A telescopic handle locks when small sprung bolts drop into windows in its tubes; a wire draws them back. Datum: the inner face of the tube's wall, with the bolt moving square to it.
- Wall: aluminium, 1 mm. Window: 5.6 mm wide, 2.4 mm high along the tube.
- Nothing may stand out beyond the wall, since another tube slides there.
- Load: 392 N along the tube on each bolt.
- Wire: 3 mm, running along the tube through the bolt, its axis 6 mm inside the datum when locked. A ramp shifts it 2 mm further in to unlock.
- The bolt must also be able to duck while the wire stays still.
- A 4 mm coil spring pushes on its inner end with 2 N.
- Volume: 12,000 a year. Damp and grit are normal.

Seen along the tube, every feature is a flat outline, so the bolt is laser-cut from 1.9 mm S235, tumbled smooth and zinc plated. The sheet's thickness fits the 2.4 mm window with 0.25 mm above and below.

The nose is 4.4 mm wide and 0.9 mm long, just short of the outer face of the wall. Shoulders on the 7.5 mm wide body stop it there. At 392 N the nose shears at 392 / (4.4 × 1.9) = 47 MPa and presses on the aluminium with 99 MPa; both metals stand that.

The wire runs through a slot 3.5 mm wide and 5.3 mm long. Behind the wire there is only 0.2 mm of play, so the 2 mm ramp draws the bolt back by 1.8 mm, twice the nose's length. In front there are 2.1 mm, so the bolt can duck under a passing tube without moving the wire.

CAD program (build123d, mm):

```python
"""Latch bolt. x = 0 is the shoulder that rests on the tube's wall; the wire's ramp runs through the bolt's slot."""

from build123d import *

SHEET = 1.9
TUBE_WALL = 1
MIDDLE = (22, 16, 3)
WIRE_D = 3
WIRE_X = 2
JOG = 2
BOLT = (10, 7.5)
BOLT_NOSE = (0.9, 4.4)

wire = WIRE_X + JOG - MIDDLE[0] / 2 + TUBE_WALL
with BuildPart() as bolt:
    with BuildSketch():
        Rectangle(*BOLT, align=(Align.MAX, Align.CENTER))
        Rectangle(*BOLT_NOSE, align=(Align.MIN, Align.CENTER))
        with Locations((wire - WIRE_D / 2 - 0.2, 0)):
            Rectangle(WIRE_D + JOG + 0.3, WIRE_D + 0.5, align=(Align.MIN, Align.CENTER), mode=Mode.SUBTRACT)
    extrude(amount=SHEET / 2, both=True)

result = bolt.part
```
